This barrel carries every other piece of a small airbrush and leads air and paint forward; we need 200,000 a year. From its front face, along the needle axis: a nose plugs in with a 7 mm spigot, 4.5 long, and a 2.6 mm paint tube, 7.7 long; a cup's M6 x 0.5 spigot, 4 long with a 5 x 0.8 O-ring, enters from above at 6.1, leaning 7° back; a 3.5 mm packing seats at 16.8, with an M4 x 0.5 screw behind; a 4.2 mm wide trigger swings on a foot at 39.2; a rocker's foot pushes forward at 41.2; a 5 mm needle guide, 4.2 across its flats, slides 2.3 back from 43, through the slot's rear end and the bore behind it; an M8 x 0.5 spring case seats at 48.3, and a handle with that thread at 63.3. Below the trigger come a 3 mm valve piston, an M6 x 0.5 valve screw, 3 long, and a hose stud of that thread, up to 3.5 long, whose 5 x 0.8 O-ring seals in a cone at the mouth. Air reaches 3.5 bar, and 50 N may strike the handle 51 mm behind the barrel.

At 200,000 a year, one zinc die casting replaces a barrel with boss, stub and web brazed on. Four slides form its cores; the threads, seats and slot are machined, and the outside is chromed.

The barrel is 10 mm across, which leaves 1 mm of wall round the M8 thread. One M8 thread, tapped from the rear, takes both spring case and handle. The slot is 4.4 mm wide, 0.1 mm clear of the trigger on each side.

Air must pass beneath the packing and the slot. A 1.6 mm duct therefore slopes 6.7° down from a ring-shaped room behind the nose to the valve bore. It would leave the barrel about 19 mm back, so a 5 mm web encloses it. The duct is 33 mm deep, which takes a pilot drill and a long drill in a jig, and each body needs a leak test.

The paint way from the cup slants rearward to clear the nose's tube. A 0.5 mm blend eases the stub's root, the place to watch in knock tests.

CAD program (CadQuery, mm):

```python
"""Body."""

from math import cos, radians, sin, tan
import cadquery as cq


class Bore:
    def __init__(self, d, depth, point=0):  # point: the drill's angle, 0 for a flat floor
        self.d, self.depth, self.point = d, depth, point


class Thread:
    def __init__(self, d, pitch, start, end):
        self.d, self.pitch, self.start, self.end = d, pitch, start, end


class Pocket:
    def __init__(self, x, length, width, floor):
        self.x, self.length, self.width, self.floor = x, length, width, floor


def rise(d, z, edge=0.2):
    """The chamfered front end of a diameter."""
    return [(d - 2 * edge, z), (d, z + edge)]


def fall(d, z, edge=0.2):
    """The chamfered rear end of a diameter."""
    return [(d, z - edge), (d - 2 * edge, z)]


def tapped(thread):
    """An inside thread, plain at its major diameter."""
    return Bore(thread.d, thread.end)


def lead_in(bore, depth=0, ease=0.3):
    """The cone that eases an O-ring or a spigot into a bore, whose mouth lies at that depth."""
    return Bore(bore.d + ease, depth, 60)


FINE = 0.5  # pitch of the fine threads
LIFT = 0.6  # of the air valve
JOINT_D = 6
JOINT_MOUTH = Bore(6.55, 1.3)
SOCKET_D = 7
TUBE_D = 2.6
SPIGOT_L, TUBE_L = 4.5, 7.7  # behind the seam
BODY_D, BODY_L, BODY_FRONT_D, BODY_LEAD = 10, 63.3, 9.6, 1.5
BOSS_X, BOSS_D, BOSS_H, CUP_LEAN = 6.1, 8.6, 9.9, 7
STUB_X, STUB_D, STUB_H = 39.2, 7.6, 14.5
WEB_X, WEB_W, WEB_NOSE_R, WEB_DEPTH = 7.7, 5, 3.4, 8
WEB_SLOPE, WEB_STRAIGHT, WEB_R, WEB_SWEEP = 2, 13, 28, 29
BLEND = 0.5
FRONT_FACE = cq.Location(cq.Plane.named("YZ"))
REAR_FACE = cq.Location(cq.Plane((BODY_L, 0, 0), (0, 1, 0), (-1, 0, 0)))
STUB_FACE = cq.Location((STUB_X, 0, -STUB_H))
CUP_AXIS = cq.Location((BOSS_X, 0, 0), (0, CUP_LEAN, 0))
BOSS_FACE = CUP_AXIS * cq.Location((0, 0, BOSS_H), (180, 0, 0))
SOCKET, AIR_ROOM = Bore(SOCKET_D, SPIGOT_L + 0.2), Bore(SOCKET_D - 0.2, SPIGOT_L + 0.7)
TUBE_SEAT, TUBE_ROOM, PAINT_WAY = Bore(TUBE_D, TUBE_L + 0.2), Bore(TUBE_D - 0.2, TUBE_L + 0.7), Bore(2, 17)
BOSS_TAP, BOSS_CORE = Thread(JOINT_D, FINE, 0, 4.8), Bore(JOINT_D - FINE, 5.6)
CUP_WAY_X, CUP_WAY_SLANT, CUP_WAY = -1.35, 27, Bore(2.2, 10.6, 118)  # slants rearward to clear the nose
CUP_WAY_FACE = BOSS_FACE * cq.Location((CUP_WAY_X, 0, 0), (0, CUP_WAY_SLANT, 0))
REAR_TAP, REAR_CORE, REAR_BORE = Thread(8, FINE, 0, 14.2), Bore(8 - FINE, 15), Bore(5.4, 16.8)
PACKING_WAY, PACKING_CORE = Bore(4.1, 37.5), Bore(4 - FINE, 46, 118)
PACKING_TAP = Thread(4, FINE, PACKING_WAY.depth, 44)
INLET_TAP = Thread(JOINT_D, FINE, 0, 5.95)
INLET_SEAT = Bore(6.8, 0, 60)
VALVE_ROOM, VALVE_BORE, VALVE_PILOT = Bore(INLET_TAP.d - FINE, 6.7), Bore(3, 10.8), Bore(2.8, 11.3)
VALVE_MOUTH = lead_in(VALVE_BORE, VALVE_ROOM.depth, 0.2)
SLOT_X, SLOT_END = 36.2, 47.6
SLOT_W, SLOT_R = 4.4, 1.1
PIVOT_Z, ROLLER_D, ROLLER_PLAY = -2.2, 2.2, 0.15  # of the trigger's foot
ROCKER_X = 41.15  # the wall that the rocker's foot bears on
SLOT = Pocket(SLOT_X, SLOT_END - SLOT_X, SLOT_W, -1.7)
GUIDE_WAY, ROCKER_POCKET = Pocket(ROCKER_X, SLOT_END - ROCKER_X, SLOT_W, -2.6), Pocket(ROCKER_X, 2.4, 4, -3.65)
ROLLER_POCKET = Pocket(STUB_X - (ROLLER_D + ROLLER_PLAY) / 2, ROLLER_D + ROLLER_PLAY, SLOT_W, PIVOT_Z - ROLLER_D / 2 - LIFT - 0.1)
DUCT_Z, DUCT_SLOPE, DUCT = -2.6, 6.7, Bore(1.6, 33.2, 118)  # one bore, which meets the valve's below the piston ring's travel
DUCT_FACE = cq.Location((AIR_ROOM.depth, 0, DUCT_Z), (0, 90 + DUCT_SLOPE, 0))


def turned(face, outline):
    """The solid that an outline of diameters and heights sweeps about the normal of a face."""
    corners = [(0, outline[0][1]), *[(d / 2, z) for d, z in outline]]
    if outline[-1][0]:
        corners.append((0, outline[-1][1]))
    solid = cq.Workplane("XZ").polyline(corners).close().revolve(360, (0, 0, 0), (0, 1, 0))
    return solid.val().moved(face)


def drill(piece, face, *bores):
    """Sinks holes on one axis into a piece."""
    for bore in bores:
        tip = [(0, bore.depth + bore.d / 2 / tan(radians(bore.point / 2)))] if bore.point else []
        piece = piece.cut(turned(face, [(bore.d, -0.2), (bore.d, bore.depth), *tip]))
    return piece


def make_body_blank():
    """Barrel, cup boss, inlet stub and web, as the die shapes their outside."""
    slope, steep = radians(WEB_SLOPE), radians(WEB_SLOPE + WEB_SWEEP)
    web = (
        cq.Workplane("XZ")
        .moveTo(WEB_X, 0)
        .lineTo(WEB_X, WEB_NOSE_R - WEB_DEPTH)
        .tangentArcPoint((WEB_NOSE_R * (1 - sin(slope)), -WEB_NOSE_R * cos(slope)))
        .polarLine(WEB_STRAIGHT, -WEB_SLOPE)
        .tangentArcPoint((WEB_R * (sin(steep) - sin(slope)), WEB_R * (cos(steep) - cos(slope))))
        .vLineTo(0)
        .close()
        .extrude(WEB_W / 2, both=True)
        .edges("not (|Y or >Z or >X)")
        .fillet(WEB_W / 2 - 0.2)
    )
    barrel = turned(FRONT_FACE, [*rise(BODY_FRONT_D, 0, 0.15), (BODY_D, BODY_LEAD), *fall(BODY_D, BODY_L, 0.15)])
    boss = turned(BOSS_FACE, [*rise(BOSS_D, 0, 0.4), (BOSS_D, BOSS_H)])
    stub = turned(STUB_FACE, [*rise(STUB_D, 0, 0.1), (STUB_D, STUB_H)])
    parts = [barrel, boss, stub, web.val()]

    def is_seam(edge):
        """Whether two of the parts meet at an edge."""
        middle = cq.Vertex.makeVertex(*edge.positionAt(0.5).toTuple())
        return sum(middle.distance(part) < 1e-3 for part in parts) > 1

    blank = cq.Workplane(obj=barrel.fuse(*parts[1:]).clean())
    return blank.edges().filter(is_seam).fillet(BLEND)


body = make_body_blank()
body = drill(body, FRONT_FACE, SOCKET, AIR_ROOM, TUBE_SEAT, TUBE_ROOM, PAINT_WAY, lead_in(SOCKET))
body = drill(body, REAR_FACE, tapped(REAR_TAP), REAR_CORE, REAR_BORE, PACKING_WAY, tapped(PACKING_TAP), PACKING_CORE)
body = drill(body, BOSS_FACE, JOINT_MOUTH, tapped(BOSS_TAP), BOSS_CORE, lead_in(JOINT_MOUTH))
body = drill(body, CUP_WAY_FACE, CUP_WAY)
body = drill(body, STUB_FACE, tapped(INLET_TAP), VALVE_ROOM, VALVE_PILOT, VALVE_BORE, VALVE_MOUTH, INLET_SEAT)
body = drill(body, DUCT_FACE, DUCT)
for pocket in (SLOT, GUIDE_WAY, ROCKER_POCKET, ROLLER_POCKET):
    body = body.cut(
        cq.Workplane("XY", origin=(pocket.x + pocket.length / 2, 0, pocket.floor))
        .box(pocket.length, pocket.width, BODY_D, centered=(True, True, False))
        .edges("|Z")
        .fillet(SLOT_R)
    )

result = body
```
